This part passes the waist drive's torque from a turned metal hub to the printed plastic pelvis frame of a small humanoid.

Take the hub's face as z = 0, facing down, with the waist axis as centre. The hub is 23 mm across, with a peg 6.8 mm across and 1.5 mm high, and takes four M3 screws from below on a 14 mm circle, at 45° to the fore-aft line. The frame's top lies 0.75 mm below the hub's face. To left and right, the sockets of two hip servos leave 26.3 mm between them; fore and aft the frame is 60 mm long.

The drive peaks at 4.5 N m. When the robot hangs from its shoulders, pelvis and legs pull down with about 32 N. Indoor use, 30 a year.

If the hub were screwed straight to the plastic, 4.5 N m on a 14 mm circle would press each of four screws sideways with 161 N, and the holes would creep. So a metal plate is clamped on the hub and turns the frame by the walls of a pocket.

It is 22 mm wide, which leaves about 2 mm of plastic beside each servo socket, and 42 mm long for leverage. It is 4 mm thick, so 3.25 mm of its edge lies in the frame. Its corners are rounded by 2 mm, so from the middle to each end 19 mm of the side is flat. The pressure grows toward the ends, which gives a lever of 25.3 mm: the torque then presses about 178 N on 19 x 3.25 mm at each side, 2.9 MPa on average.

Four 3.4 mm holes and a 7 mm centre hole fit the hub. Four tapped M3 holes, 12 x 32 mm apart, hold the frame up against the 32 N; 4 mm gives eight turns of thread.

It is laser-cut from 5052 sheet, then drilled and tapped in a jig and anodised.

CAD program (CadQuery, mm):

```python
"""Waist plate."""

import cadquery as cq

CLEAR = 3.4
HORN_PCD = 14
HORN_SCREWS = 4
HUB_PILOT_D = 7
HUB_GRIP = 4
PLATE_HALF = 11
PLATE_END = 21
PLATE_SCREW_X = 6
PLATE_ROW = 16
PLATE_SCREW_D = 3
PLATE_CORNER = 2

plate = (
    cq.Workplane("XY")
    .rect(2 * PLATE_HALF, 2 * PLATE_END)
    .extrude(HUB_GRIP)
    .edges("|Z")
    .fillet(PLATE_CORNER)
)

horn_holes = (
    cq.Workplane("XY")
    .circle(HUB_PILOT_D / 2)
    .polarArray(HORN_PCD / 2, 45, 360, HORN_SCREWS)
    .circle(CLEAR / 2)
    .extrude(HUB_GRIP)
)

plate_holes = (
    cq.Workplane("XY")
    .rarray(2 * PLATE_SCREW_X, 2 * PLATE_ROW, 2, 2)
    .circle(PLATE_SCREW_D / 2)
    .extrude(HUB_GRIP)
)

result = plate.cut(horn_holes).cut(plate_holes)
```
